Vacuum nozzles on a pick head are exchanged together with a small carrier, which is the part wanted here: 400 a year. It lies on the 15 mm thick front face of a body. From the nozzle's axis, a 2.5 mm dowel stands 7 mm proud at 7 mm along the face and 1.5 mm to one side, and an M4 screw sits 14 mm along on the centre line. The other body of each head has this face mirrored, and one carrier should suit both. On the axis a steel sleeve is pressed in; its shank measures 8.035 to 8.050 mm, with an 11 mm boss in front. Behind the carrier the sleeve's 6.9 mm spigot reaches 6 mm into a 7 H7 socket in the body, and centres the carrier there. Tightening the nozzle puts 1 N m on the press fit, and the cup pulls with up to 7 N.

Loads are small, so the press fit and the location decide the shape. A 27 × 15 mm plate, 3.5 mm thick, is milled from 6061-T6 and reamed, with all holes cut from one zero so that their spacing holds.

The sleeve's seat is 8 H7, which makes the fit 0.020 to 0.050 mm tight. The plate runs 8 mm past the axis, leaving 4 mm of metal beyond the seat and 3.5 mm at its sides to hold the pressure. Towards the dowel hole it is 1.9 mm.

The dowel hole is 2.53 mm: free enough to slip on by hand, close enough to stop the plate turning. The screw hole is 4.5 mm, so the screw clamps but does not locate.

The dowel's 1.5 mm offset would make the plate handed. I leave both faces flat and chamfer every hole alike on both, so the same plate, turned over, fits the mirrored face.

The part in CadQuery (millimetres):

```python
"""Nozzle plate. Flat and chamfered alike on both faces, so that it serves either body, turned over."""

import cadquery as cq

CLEARANCE = {2: 2.2, 3: 3.4, 4: 4.5}  # ISO 273: fine for M2, medium for the others
LEAD_IN = 0.3  # chamfer on both ends of every hole
CORE_T = 15  # the plate is as wide as the body's front face is thick
PLATE_SCREW, PLATE_SCREW_Y = 4, -14
DOWEL_D, DOWEL_Y, DOWEL_Z = 2.5, -7, 1.5  # ISO 2338; it clocks the nozzle plate about the spigot
DOWEL_SLIP = 0.03
PLATE_T, PLATE_Y0, PLATE_Y1 = 3.5, -19, 8
SHANK_D = 8

plate = cq.Workplane("XY").box(CORE_T, PLATE_Y1 - PLATE_Y0, PLATE_T).translate((0, (PLATE_Y0 + PLATE_Y1) / 2, 0))
for x, y, d in ((0, 0, SHANK_D), (DOWEL_Z, DOWEL_Y, DOWEL_D + DOWEL_SLIP), (0, PLATE_SCREW_Y, CLEARANCE[PLATE_SCREW])):
    plate = plate.cut(cq.Workplane("XY").center(x, y).circle(d / 2).extrude(PLATE_T, both=True))
plate = plate.edges("%CIRCLE").chamfer(LEAD_IN)

result = plate
```
